- Carries the rotor of a servo motor and delivers 276 Nm peak at up to 2,500 rpm.
- Datum: the motor's flange face, z to the rear.
- Output: 48 mm diameter, 110 mm long ahead of the datum, keyed 14 mm wide to DIN 6885. A brake hub bored to 48.03 mm may clamp there instead. Fitters pull couplings on with an M16 screw.
- Seal lip: 50 mm diameter, z = 2 to 10.
- Front bearing, 55 mm bore, z = 17 to 38; it locates the shaft both ways.
- Rotor core and its end rings: 66 mm bore, z = 64 to 196, fitted from the front. The core itself is 120 mm long and 125 mm across.
- Rear bearing, 45 mm bore, z = 288 to 307, free to slide in its housing.
- Encoder: 12 mm bore from z = 318, held by an M4 centre screw.
- Quantity: 300 a year.

Torque is no problem for C45: the plain 48 mm end sees 16T/πd³ = 12.7 MPa. What counts is that the seats run true, so the shaft is turned from bar and the seats are ground between centres. Both ends therefore have a 60° centre. A plain M4 hole in the rear stub would give the grinder only the thread's edge to run on, so it has a 60° countersink, 6.5 mm across at the end face; that leaves the M4 screw nearly 7 mm of thread and the encoder a flat rim to seat on.

Diameters step up from the front, 48, 50, 55, 64 and 66 mm, so seal, bearing and core pass over the smaller seats. A 72 mm collar at z = 196 stops the core. The core seat is 66.08 mm; that 0.08 mm shrink fit carries far more than 276 Nm, even with holes in the sheets.

The front bearing sits between the 64 mm shoulder and a circlip groove. Both bearing seats are 0.012 mm oversize. Behind the core the shaft is 56 mm, then 45 mm for the rear bearing, and ends in an 11.98 mm stub for the encoder. The keyway is 90 mm long and stops 10 mm short of each end of the 48 mm part.

The part in FreeCAD (millimetres):

```python
"""Motor shaft."""

import math
import FreeCAD as App
import Part
from FreeCAD import Vector

PITCH = {2.5: 0.45, 3: 0.5, 4: 0.7, 5: 0.8, 6: 1, 8: 1.25, 10: 1.5, 14: 2, 16: 2}
RUN_OUT = 3  # pitches of drilled hole under a blind thread
LEAD = 1  # lead-in on pilots, bores and shaft ends
SHAFT_D, KEY_W, KEY_H, KEYWAY_DEPTH = 48, 14, 9, 5.5
KEYWAY_W = KEY_W - 0.04  # P9
SHEET, SHEETS, STACK_FRONT = 0.5, 240, 70
STACK = SHEET * SHEETS
STACK_REAR = STACK_FRONT + STACK
CORE_SEAT = 66
CORE_SHRINK = 0.08
BALANCE_T = 6
FRONT_BEARING, FRONT_BEARING_Z = (55, 100, 21), 17  # 6211
REAR_BEARING, REAR_BEARING_Z = (45, 85, 19), 288  # 6209
SEAL = (50, 68, 8)
SEAT_GRIP, SEAT_FIT = 0.012, 0.02  # k5 on the shafts, with C3 bearings; sliding seats
CLIP_GROOVE, CLIP_T, CLIP_PLAY = 52, 2, 0.15  # DIN 471, 55
SHAFT_L, KEYWAY_L, END_THREAD, SHAFT_CENTRE = 110, 90, 36, 18
SHOULDER_D, COLLAR_D, COLLAR_L, WAIST_D, NECK_D, STUB_D = 64, 72, 10, 56, 30, 12
STUB_Z, STUB_END = 318, 337
RELIEF_Z = 11
HUB_END = FRONT_BEARING_Z + FRONT_BEARING[2]
WAVE_Z = REAR_BEARING_Z + REAR_BEARING[2]
UP, DOWN = Vector(0, 0, 1), Vector(0, 0, -1)


def tan(degrees):
    return math.tan(math.radians(degrees))


def broken(points):
    """The corners of a profile; (r, z, c) has its corner chamfered by c."""
    corners = []
    for before, point, after in zip([points[-1], *points], points, [*points[1:], points[0]]):
        for other in (before, after) if len(point) > 2 else ():
            share = point[2] / math.dist(point[:2], other[:2])
            corners.append(tuple(a + (b - a) * share for a, b in zip(point[:2], other)))
        corners += [point] * (len(point) == 2)
    return corners


def section(points):
    """Half of a round piece, (r, z), to revolve about z."""
    corners = [Vector(r, 0, z) for r, z in broken(points)]
    return Part.Face(Part.makePolygon([*corners, corners[0]]))


def ring(bore, outside, z0, z1):
    base = Vector(0, 0, z0)
    return Part.makeCylinder(outside / 2, z1 - z0, base).cut(Part.makeCylinder(bore / 2, z1 - z0, base))


def tapped(d, depth, start, direction):
    thread = Part.makeCylinder(d / 2, depth, start, direction)
    drilled = Part.makeCylinder((d - PITCH[d]) / 2, depth + RUN_OUT * PITCH[d], start, direction)
    return thread.fuse(drilled)


def centre(d, start, direction):
    return Part.makeCone(d / 2, 0, d / 2 / tan(30), start, direction)


SEAT_END = STACK_REAR + BALANCE_T
front_seat, core_seat, rear_seat = (FRONT_BEARING[0] + SEAT_GRIP) / 2, (CORE_SEAT + CORE_SHRINK) / 2, (REAR_BEARING[0] + SEAT_GRIP) / 2
SHAFT_FRONT = [(SHAFT_D / 2, -SHAFT_L, LEAD), (SHAFT_D / 2, 0), (SEAL[0] / 2, 0, 0.3), (SEAL[0] / 2, RELIEF_Z), (front_seat, RELIEF_Z, LEAD / 2), (front_seat, HUB_END),
               (SHOULDER_D / 2, HUB_END, LEAD / 2), (SHOULDER_D / 2, STACK_FRONT - BALANCE_T - 2), (core_seat, STACK_FRONT - BALANCE_T - 2, LEAD / 2), (core_seat, SEAT_END), (COLLAR_D / 2, SEAT_END, LEAD / 2)]
SHAFT_REAR = [(COLLAR_D / 2, SEAT_END + COLLAR_L, LEAD), (WAIST_D / 2, SEAT_END + COLLAR_L), (WAIST_D / 2, REAR_BEARING_Z, LEAD), (rear_seat, REAR_BEARING_Z), (rear_seat, WAVE_Z, LEAD),
              (NECK_D / 2, WAVE_Z), (NECK_D / 2, STUB_Z, LEAD), ((STUB_D - SEAT_FIT) / 2, STUB_Z), ((STUB_D - SEAT_FIT) / 2, STUB_END, LEAD / 2)]
SHAFT_PROFILE = [(0, -SHAFT_L), *SHAFT_FRONT, *SHAFT_REAR, (0, STUB_END)]
STUB_THREAD, STUB_CENTRE = 11, 6.5  # the centre leaves a flat rim for the encoder's hub


def keyway(length, z, width=KEYWAY_W):
    y, r = SHAFT_D / 2 - KEYWAY_DEPTH, width / 2
    low, high = z - (length - KEY_W) / 2, z + (length - KEY_W) / 2
    a, b = Vector(r, y, low), Vector(r, y, high)
    c, d = Vector(-r, y, high), Vector(-r, y, low)
    slot = Part.Wire([
        Part.LineSegment(a, b).toShape(),
        Part.Arc(b, Vector(0, y, high + r), c).toShape(),
        Part.LineSegment(c, d).toShape(),
        Part.Arc(d, Vector(0, y, low - r), a).toShape(),
    ])
    return Part.Face(slot).extrude(Vector(0, KEY_H, 0))


front, rear = Vector(0, 0, -SHAFT_L), Vector(0, 0, STUB_END)

part = section(SHAFT_PROFILE).revolve(Vector(0, 0, 0), UP, 360)
part = part.cut(ring(CLIP_GROOVE, SHOULDER_D, FRONT_BEARING_Z - CLIP_T - CLIP_PLAY, FRONT_BEARING_Z))
part = part.cut(keyway(KEYWAY_L, -SHAFT_L / 2))
part = part.cut(tapped(16, END_THREAD, front, UP))
part = part.cut(centre(SHAFT_CENTRE, front, UP))
part = part.cut(tapped(4, STUB_THREAD, rear, DOWN))
part = part.cut(centre(STUB_CENTRE, rear, DOWN))

result = part
Part.show(result)
```
